A 1.6 kg teach pendant hangs on the front of a control cabinet, on two pins 196 mm apart. Each pin stands on a 16 mm thick acetal frame, whose back is open until it is mounted. The pendant's back lies 42 mm in front of that frame. It is a 4 mm wall with keyholes: a 15 mm opening runs up into an 8.4 mm slot, and there is 7 mm of free depth behind the wall. The pendant's 4.4 m cord, about 6 mm thick, hangs over the pins in six loops side by side, between frame and pendant. Operators take the pendant off many times a day, and it shouldn't rattle. Make 400 a year.

The pin has three jobs along its length, so it is a stepped turned part. 6061 bar cuts quickly, and black anodising gives it a hard skin for daily handling.

The shank is 20 mm thick and 42 mm long. Six loops at 6.4 mm take 38.4 mm of that, and the pendant's back rests on the shank's end.

An 8 mm neck, 4.3 mm long, takes the 4 mm wall of the keyhole. The 14 mm head passes the 15 mm opening, and its back is a cone, 3 mm long, that draws the pendant home as it drops. The head ends 10 mm beyond the shank, 1 mm short of the pocket's floor.

An M6 thread, 16 mm deep, in the foot takes a countersunk screw through the acetal frame from behind, so no fastener shows in front.

The part in build123d (millimetres):

```python
"""Hanger pin. The pendant hangs on its neck by a keyhole; the coned back of the head draws it home.
Z points toward the pendant from the back of the acetal frame, so the pin's foot is at z = 16."""

import math
from dataclasses import dataclass
from build123d import *

PENDANT_OFF = 58
HANGER_T = 16
HOOK_D = (20, 8, 14)
HOOK_STEPS = (4.3, 10)
HOOK_CONE = 3
PITCH = {2.5: 0.45, 3: 0.5, 4: 0.7, 5: 0.8, 6: 1, 8: 1.25, 10: 1.5, 12: 1.75, 16: 2}
DRILL_POINT = 140
FACING = {"+Z": Rot(0, 0, 0), "-Z": Rot(180, 0, 0), "+X": Rot(0, 90, 0), "-X": Rot(0, -90, 0), "+Y": Rot(-90, 0, 0), "-Y": Rot(90, 0, 0)}


@dataclass
class Holes:
    """A pattern of like holes. Each spot lies on the face, with its Z pointing out of the piece."""

    name: str
    spots: list
    d: float
    depth: float
    through: bool = True
    pitch: float = 0
    reamed: bool = False
    counterbore: tuple = ()  # diameter, depth
    countersink: float = 0  # diameter
    screw: float = 0
    tip: float = DRILL_POINT

    @property
    def drill_d(self):
        return round(20 * (self.d - self.pitch - 0.2 * self.reamed)) / 20

    @property
    def drill_depth(self):
        return self.depth if self.through else self.depth + 3 * self.pitch + self.reamed

    @property
    def seats(self):
        """Where the screws' heads come to lie."""
        sunk = self.counterbore[1] if self.counterbore else max(self.countersink / 2 - 1.12 * self.screw, 0)
        return [spot * Pos(0, 0, -sunk) for spot in self.spots]

    @property
    def threads(self):
        return [{"male": False, "d": self.d, "pitch": self.pitch, "from": point(spot), "to": point(spot, 0, 0, -self.depth)} for spot in self.spots]


def tapped(name, spots, thread, depth, through=False, pitch=0, tip=DRILL_POINT):
    return Holes(name, spots, thread, depth, through, pitch or PITCH[thread], tip=tip)


def point(frame, x=0, y=0, z=0):
    return [round(v, 4) for v in (frame * Pos(x, y, z)).position]


def at(facing, *points):
    return [Pos(*p) * FACING[facing] for p in points]


def section(*corners):
    """Half the section of a turned piece, through corners (diameter, z), or (diameter, z, chamfer); a negative chamfer is a radius."""
    with BuildSketch(Plane.XZ) as half:
        with BuildLine():
            Polyline([(c[0] / 2, c[1]) for c in corners], close=True)
        make_face()
        for d, z, size in (c for c in corners if len(c) == 3):
            corner = half.vertices().sort_by_distance((d / 2, z, 0))[0]
            chamfer(corner, size) if size > 0 else fillet(corner, -size)
    return half.sketch


def turn(*corners, mode=Mode.ADD):
    revolve(section(*corners), Axis.Z, mode=mode)


def drill(*patterns):
    for holes in patterns:
        mouth = [(holes.d, 0)]
        if holes.counterbore:
            wide, deep = holes.counterbore
            mouth = [(wide, 0), (wide, -deep), (holes.d, -deep)]
        elif holes.countersink:
            mouth = [(holes.countersink, 0), (holes.d, (holes.d - holes.countersink) / 2)]
        floor = [(0, -holes.depth)]
        if not holes.through:
            core = [(holes.drill_d, -holes.depth), (holes.drill_d, -holes.drill_depth)] if holes.drill_d < holes.d else []
            floor = [*core, (0, -holes.drill_depth - holes.drill_d / 2 / math.tan(math.radians(holes.tip / 2)))]
        with BuildPart() as tool:
            turn((0, 0.5), (mouth[0][0] + bool(holes.countersink), 0.5), *mouth, (holes.d, -holes.depth), *floor)
        with Locations(*holes.spots):
            add(tool.part, mode=Mode.SUBTRACT)


HANGER_PIN_THREAD = tapped("hanger", at("-Z", (0, 0, HANGER_T)), 6, 16)

(shank, neck, head), (groove, top) = HOOK_D, (PENDANT_OFF + step for step in HOOK_STEPS)
with BuildPart() as pin:
    turn((0, HANGER_T), (shank, HANGER_T), (shank, PENDANT_OFF), (neck, PENDANT_OFF), (neck, groove), (head, groove + HOOK_CONE), (head, top, 1), (0, top))
    drill(HANGER_PIN_THREAD)

result = pin.part
```
